- Holds two ball bearings' inner rings 13.5 mm apart on a motor shaft and passes the clamp between them: 1.3 kN from an end screw.
- Datum: upper face of the lower inner ring.
- Lower ring 10.2 outside, upper ring 8.9 outside, both 6 bore. The shaft is 5.99, with a 0.3 chamfer on its entering end.
- Round it is a fixed housing, bore 17.5, with a ledge of 11.8 bore from 10.8 to 12.3. The part is dropped in from above through that ledge.
- The shaft comes last, from above and blind, so the part must stay in line without it.
- Turns at up to 14,500 rpm. 3,000 a year.

Only the length matters for the clamp, so this is a plain sleeve turned from 6061-T6 bar with both ends faced. It is 8 outside, which keeps it on the inner rings and off the shields. The bore is 6.1, and its 0.3 chamfers leave 15 mm² of end face: 1.3 kN gives about 87 MPa, well under the alloy's yield of about 275.

A loose sleeve could wander off the axis before the shaft arrives. A rim 11.2 across and 1 thick, from 11 to 12 up the sleeve, therefore lies inside the ledge with 0.3 of play all round. The chamfers on shaft and bore can pick up that much. The rim still passes the ledge from above, and it touches nothing once the shaft has centred the sleeve.

CAD program (CadQuery, mm):

```python
"""Spacer."""

import cadquery as cq

SHAFT_D = 6
EDGE = 0.3  # broken edges and small lead-ins
LOWER_BEARING = (SHAFT_D, 19, 6, 10.2, 14.6)  # 626-2Z/C3
LOWER_Z = 2.5
UPPER_Z = 22
SPACER_Z = LOWER_Z + LOWER_BEARING[2]
SPACER_D, SPACER_BORE, SPACER_L = 8, 6.1, UPPER_Z - SPACER_Z  # takes the end screw's load from one inner ring to the other
GUIDE_D, GUIDE_T, GUIDE_SUNK = 11.2, 1, 1.5  # a rim that keeps the spacer in line until the shaft is in


def sleeve_of(outside, bore, length):
    return cq.Workplane("XY").circle(outside / 2).circle(bore / 2).extrude(length)


spacer = (
    sleeve_of(SPACER_D, SPACER_BORE, SPACER_L)
    .edges("%CIRCLE")
    .edges(cq.selectors.RadiusNthSelector(0))
    .chamfer(EDGE)
)
guide = (
    sleeve_of(GUIDE_D, SPACER_D, GUIDE_T)
    .edges("%CIRCLE")
    .edges(cq.selectors.RadiusNthSelector(-1))
    .chamfer(EDGE)
    .translate((0, 0, SPACER_L - GUIDE_SUNK - GUIDE_T))
)

result = spacer.union(guide)
```
